- A cylinder pushes on the side of a box-shaped boom through two lugs. This part must carry their load into the boom.
- The boom has two 8 mm steel plates with 80 mm between them. Their edges face the lugs; the 6 mm strip that closes the box between them lies 6 mm deeper.
- The lugs are 10 mm thick, centred 27 mm either side of the boom's middle, so they stand over the gap.
- Their feet run from 110 mm behind the cylinder's pin to 30 mm ahead of it.
- The pin's centre is 79 mm from the plates' edges.
- Load: 40.5 kN either way, within 3° of the boom's length.
- 25 a year; used in the wet.

Since the lugs stand over a gap, the part is a bridge between two plate edges. A flat piece of S355 does it, laser-cut and welded.

I make it 12 mm thick. The pin is then 67 mm above it, and 40.5 kN × 67 mm = 2.7 kN m tries to tip the feet. Over a 140 mm foot that is about 29 kN up at one end and down at the other, or 14.5 kN per lug. The end that is pulled up hangs on the welds along the piece's edges, 15 mm outside the middle of each lug. Spread over some 70 mm of length, the bending stress is about 130 MPa. At 6 mm thickness it would be four times that, above the yield of S355.

The width is 84 mm, so it rests 2 mm on each plate and leaves 6 mm of edge for the weld. It runs 16 mm past the feet at the rear and 10 mm at the front, with R6 corners.

The model, in CadQuery:

```python
"""Lug doubler."""

import cadquery as cq

CHEEK_T = 12
LUG_DOUBLER = (-126, 40, 84)

rear, front, width = LUG_DOUBLER

result = (
    cq.Workplane("XY")
    .center((rear + front) / 2, 0)
    .rect(front - rear, width)
    .extrude(CHEEK_T)
    .edges("|Z")
    .fillet(6)
)
```
